A push-along toy's leg linkage runs on the left side of its gear case and needs a cover that also carries the outer ends of both legs' bearings. Measured from the wheel axle on the toy's middle plane (x rearward, y up, z outward), the case's side lies at z 8 within x −23 to 88 and y 21 to 95, with 5.5 mm posts, piloted for 2.6 mm screws with 4.9 mm heads, ending at z 14.6 at (58, 46), (5, 54.5), (60, 85), (80, 50) and (−18, 74); a ledge 1.2 mm wide and high, 1.6 mm in from the side's edge and broken only at the front leg's lever, is there to take a cover's sideways thrust; moving parts reach z 16.7, and 18 mm sleeves at (−7, 64) and (74, 80) have shoulders at z 17.3 and end at z 21, inside a coat whose backing lies at about z 24. A child pulling a paw puts 470 N across a sleeve and 67 N outward; the lower part stays in sight, and 100,000 are needed a year.

The sleeves need support as far out as possible, so the cover is a structural tray and not just a lid. It is moulded in ABS, with 1.5 mm walls and roof, and drafted to draw off one core.

The roof's inside is at z 17.5, which clears the linkage by 0.8 mm and leaves the sleeves' shoulders 0.2 mm. Round each sleeve a hub 22.6 mm across runs out to z 21, so the 18.2 mm bearing is 3.5 mm long. Its lead-in and the chamfer on the sleeve's end take 0.3 mm each, and on the 2.9 mm left 470 N gives about 9 MPa.

At each post a boss drops from the roof and fits 1 mm over the post's tip, which locates the cover. The rim fits round the case's ledge with 0.1 mm of play and passes the sleeves' sideways load to it, so that the slim posts don't bear it alone. The screw heads sink into wells above 1.8 mm seats. Two of the posts stand 15 mm either side of the front bearing, where a bent leg would otherwise prise the rim up. The outer edge is rounded to 2 mm, as hands and coat pass over it.

The model, in build123d:

```python
"""Left cover."""

import math
from functools import cache
from build123d import *

DRAFT, FINE_DRAFT, CORNER_R = 1, 0.6, 0.6
PLAY = 0.2
HOUSING = [(22, 21, 3), (53, 21, 4), (58, 27, 4), (85, 27, 3), (88, 60, 20), (88, 95, 14), (-23, 89, 16), (-23, 47, 8), (13, 27, 6)]
CHASSIS_W = 8
COVER_Z, COVER_WALL, COVER_ROOF, COVER_EDGE = 19, 1.5, 1.5, 2
RECESS_AT, RECESS_L, RECESS_W = (60.5, 46), 13, 6  # round the cover screw that shows at the coat's hem
VENT_AT, VENT_L, VENT_W = (81, 31.5), 3.5, 3
CLEAR_D = 2.8
BOSS_D = 5.5
WELL_D, WELL_BOSS_D, SEAT_T, SPIGOT_H = 5.6, 8.6, 1.8, 1
COVER_SCREWS = [(58, 46), (5, 54.5), (60, 85), (80, 50), (-18, 74)]  # two flank each leg's bearing, so that a bent leg can't prise the cover off
POST_Z = 14.6
SHOULDER_AT, HIP_AT = Vector(-7, 64), Vector(74, 80)
HUB_D = 18
COVER_HUB_D = 22.6
HUB_Z = 21
ROOF_Z = COVER_Z - COVER_ROOF


def lean(height, draft=DRAFT):
    return abs(height) * math.tan(math.radians(draft))


def outline(corners):
    """A sketch through corners (x, y, radius)."""
    with BuildSketch() as sketch:
        with BuildLine():
            Polyline(*[c[:2] for c in corners], close=True)
        make_face()
        for x, y, r in corners:
            if r:
                fillet(sketch.vertices().sort_by_distance((x, y))[0], r)
    face = sketch.face()
    return face if face.normal_at().Z > 0 else -face


def inset(face, amount):
    return Face(face.outer_wire().offset_2d(-amount))


def post(d, root, tip, draft=DRAFT, mode=Mode.ADD):
    """A boss, or a hole, of diameter d at z = root that narrows toward z = tip."""
    start = Plane((0, 0, root), x_dir=(1, 0, 0), z_dir=(0, 0, tip - root))
    height = abs(tip - root)
    add(Solid.make_cone(d / 2, d / 2 - lean(height, draft), height, start) if draft else Solid.make_cylinder(d / 2, height, start), mode=mode)


def bore(d, start, end, lead_in=0.3, draft=0):
    """A hole from z = start to z = end, with a chamfer at its mouth."""
    post(d, start, end, draft, Mode.SUBTRACT)
    if lead_in:
        post(d + 2 * lead_in, start, start + math.copysign(lead_in + lean(2 * lead_in, draft), end - start), 45, Mode.SUBTRACT)


def raise_up(face, root, tip, draft=DRAFT, mode=Mode.ADD):
    """The face drawn from z = root to z = tip, narrowing by the draft."""
    face = Pos(0, 0, root) * face
    extrude(face if face.normal_at().Z * (tip - root) > 0 else -face, abs(tip - root), taper=draft, mode=mode)


def round_floor(part, z, r):
    """Rounds the inside corner between a room's floor at z and its wall."""
    fillet(part.faces().filter_by(Plane.XY).filter_by_position(Axis.Z, z - 0.01, z + 0.01)[0].outer_wire().edges(), r)


def cover_outline():
    return inset(outline(HOUSING), lean(CHASSIS_W))


@cache
def make_left_cover():
    """The tray over one side's linkage, with the outer bearings of its legs; its lower part is the bare belly."""
    seat = POST_Z + SEAT_T
    with BuildPart() as cover:
        raise_up(cover_outline(), CHASSIS_W, COVER_Z)
        fillet(cover.faces().sort_by(Axis.Z)[-1].edges(), COVER_EDGE)
        raise_up(inset(cover_outline(), COVER_WALL), CHASSIS_W, ROOF_Z, mode=Mode.SUBTRACT)
        round_floor(cover, ROOF_Z, CORNER_R)
        with Locations(SHOULDER_AT, HIP_AT):
            post(COVER_HUB_D, COVER_Z, HUB_Z)
            bore(HUB_D + PLAY, ROOF_Z, HUB_Z, draft=FINE_DRAFT)
        raise_up(Pos(*RECESS_AT) * Face.make_rect(RECESS_L + 3, RECESS_W + 3), ROOF_Z, POST_Z, 0)
        with Locations(*COVER_SCREWS):
            post(WELL_BOSS_D, ROOF_Z, POST_Z - SPIGOT_H)
            post(WELL_D, COVER_Z, seat, mode=Mode.SUBTRACT)
            bore(BOSS_D, POST_Z - SPIGOT_H, POST_Z)
            bore(CLEAR_D, seat, POST_Z, 0)
        raise_up(Pos(*RECESS_AT) * Face.make_rect(RECESS_L, RECESS_W), COVER_Z, seat, mode=Mode.SUBTRACT)
        raise_up(Pos(*VENT_AT) * Face.make_rect(VENT_L, VENT_W), COVER_Z, ROOF_Z, 0, Mode.SUBTRACT)
    return cover.part


result = make_left_cover()
```
